- Job: ties the two sides of a bureau together under the desk and carries the front of the top drawer.
- Datum: middle of its top front edge; x sideways, y back, z up.
- Side walls have their inner faces at x ±281.5. Each has a socket 8 deep, undercut below at 76 degrees, that is open behind and stops 7 behind the front.
- Two uprights, 22 wide and 30 deep, stand on it at x ±249.5. Each comes with a 6 mm dowel, 25 long, at y 15, half of it for this part.
- Blocks at x ±271 press down with 340 N each when someone leans on the desk, or about twice that on one block.
- Drawer runners, 22 thick, lie flush with its top. Their upper half reaches forward to y 37.
- The next drawer's opening begins at z -22.
- Indoors, dry to damp; 100 a year.

Most of the load comes down 10 mm from the side walls, so the end joints matter more than the span. The rail is oak, 22 thick and 48 deep, routed from planed stock.

Each end has a tongue 7.7 long that starts 16 behind the front, so the shoulder hides the socket. Its underside flares by 1.9 to fill the undercut and hold the walls in. At its root the tongue has about 520 mm² of wood: 340 N gives 0.7 MPa, and double the load 1.3.

The upper half of the last 11 mm is cut away along the whole back edge. One straight pass makes the seat for both runners.

The two dowel holes are 6.1 wide and 13 deep, half a millimetre more than half the dowel, and leave 9 of wood below.

CAD program (CadQuery, mm):

```python
"""Top rail."""

from math import radians, tan
import cadquery as cq

CORNER = 3.5
NOTCH = 16
TAIL_ANGLE = 76
FLARE = 1 / tan(radians(TAIL_ANGLE))
DOVE_TONGUE = 7.7
DOVE_HOOK = DOVE_TONGUE * FLARE
DOWEL_D, DOWEL = 6, 25
WIDTH, DEPTH, SIDE = 595, 390, 16
INNER = WIDTH / 2 - SIDE
RAIL = 22
RAIL_DEPTH = 48
LAP = 11
UPRIGHT = 22
UPRIGHT_DEPTH = 30
LOPER = 20
LOPER_PLAY = 0.5
LOPER_X = INNER - LOPER_PLAY - LOPER
UPRIGHT_X = LOPER_X - LOPER_PLAY - UPRIGHT
DOWEL_AT = (UPRIGHT_X + UPRIGHT / 2, UPRIGHT_DEPTH / 2)
LOW_Y = (True, False, False)


def tongued(half, deep, thick, tongue):
    """A board under z = 0 with a shouldered tongue at each end."""
    tongues = (
        cq.Workplane("XY", origin=(0, NOTCH, -thick))
        .box(2 * (half + tongue), deep - NOTCH, thick, centered=LOW_Y)
    )
    return (
        cq.Workplane("XY", origin=(0, 0, -thick))
        .box(2 * half, deep, thick, centered=LOW_Y)
        .union(tongues)
        .edges("|Z")
        .filter(lambda e: abs(abs(e.Center().x) - half) < 0.01 and abs(e.Center().y - NOTCH) < 0.01)
        .fillet(CORNER)
    )


def dovetailed(board, thick):
    """The board with a barefaced dovetail along the underside of each tongue."""
    waste = (
        cq.Workplane("XZ", origin=(0, 0, -thick))
        .polyline([(INNER, DOVE_HOOK), (INNER, -DOVE_HOOK), (INNER + 2 * DOVE_TONGUE, -DOVE_HOOK)])
        .close()
        .extrude(DEPTH, both=True)
    )
    return board.cut(waste).cut(waste.mirror("YZ"))


def make_rail():
    lap = (
        cq.Workplane("XY", origin=(0, RAIL_DEPTH - LAP, -RAIL / 2))
        .box(2 * WIDTH, LAP, RAIL / 2, centered=LOW_Y)
    )
    return dovetailed(tongued(INNER, RAIL_DEPTH, RAIL, DOVE_TONGUE), RAIL).cut(lap)


result = (
    make_rail()
    .copyWorkplane(cq.Workplane("XY"))
    .pushPoints([(way * DOWEL_AT[0], DOWEL_AT[1]) for way in (-1, 1)])
    .hole(DOWEL_D + 0.1, DOWEL / 2 + 0.5)
)
```
